Two cameras look out through one flat face on a drone's camera ball, each behind its own round pane. Something has to locate the panes and cover the rest of the face.

- Flat face: 46.5 mm in diameter, 42 mm in front of the ball's tilt axis.
- Yoke: hollowed to a radius of 49.2 mm about the tilt axis. The camera tilts up by as much as 20°, and from 15° on the top of the face runs under the yoke's front edge.
- Glass pane: 27 mm in diameter, 1.5 mm thick, centred 6 mm above the face's centre.
- Germanium pane: 11 mm in diameter, 1.5 mm thick, centred 15 mm below it.
- The panes are bonded to the face with silicone that can be peeled off for service; this part must come off too.
- It must not throw reflections into the lenses or stand out beyond the panes.
- Sun, rain and dust; no load but the airflow.
- Number needed: 60 a year.

The part only has to be flat, black and accurate round two holes. Black acrylic, cut by laser, does that in one step. It is coloured right through, so the hole edges are dark too and need no paint that could chip beside a lens.

At 1.5 mm it is as thick as the panes and finishes flush with them. The outside is 46 mm, which keeps its rim on the flat face. The holes are 27.2 and 11.2 mm, so each pane has 0.1 mm all round for silicone.

A full circle does not clear the yoke. Its front is 42 + 1.5 = 43.5 mm from the tilt axis, so its top edge lies √(23² + 43.5²) = 49.2 mm out, just where the yoke begins, and scrapes when the camera looks up by more than 15°. So the outline has a straight cut across the top, 21.5 mm above the centre. The edge then passes at √(21.5² + 43.5²) = 48.5 mm, 0.7 mm clear, and 1.9 mm is left over the large hole. The strip of face that this bares, 1.7 mm high, lies behind the panes and cannot reflect into the lenses.

The two panes sit close together and leave a bridge of only 1.8 mm between the holes. Under the small hole 2.4 mm remains to the rim. That would be weak for a loaded part, but here the whole back is bonded to the face with the panes' silicone, and the bridge carries nothing.

The model, in build123d:

```python
"""Window bezel. Locates the glass before the zoom camera and the germanium before the thermal one."""

from build123d import *

BOND = 0.1
BEZEL_D = 46
BEZEL_TOP = 21.5  # the flat that clears the yoke when the camera looks up
PANE_T = 1.5
GLASS_D = 27
GERMANIUM_D = 11
THERMAL_Z = -15
CAMERA_Z = 6
CUT = Mode.SUBTRACT


def flat(sketch, thickness):
    """A piece cut from sheet, about its middle plane."""
    with BuildPart() as piece:
        extrude(sketch, amount=thickness / 2, both=True)
    return piece.part


def lighten(spots):
    with BuildSketch() as sketch:
        for y, z, d in spots:
            with Locations((y, z)):
                Circle(d / 2)
    return sketch.sketch


with BuildSketch() as sketch:
    Circle(BEZEL_D / 2)
    add(lighten([(0, CAMERA_Z, GLASS_D + 2 * BOND), (0, THERMAL_Z, GERMANIUM_D + 2 * BOND)]), mode=CUT)
    with Locations((0, BEZEL_TOP)):
        Rectangle(BEZEL_D, BEZEL_D, align=(Align.CENTER, Align.MIN), mode=CUT)

result = flat(sketch.sketch, PANE_T)
```
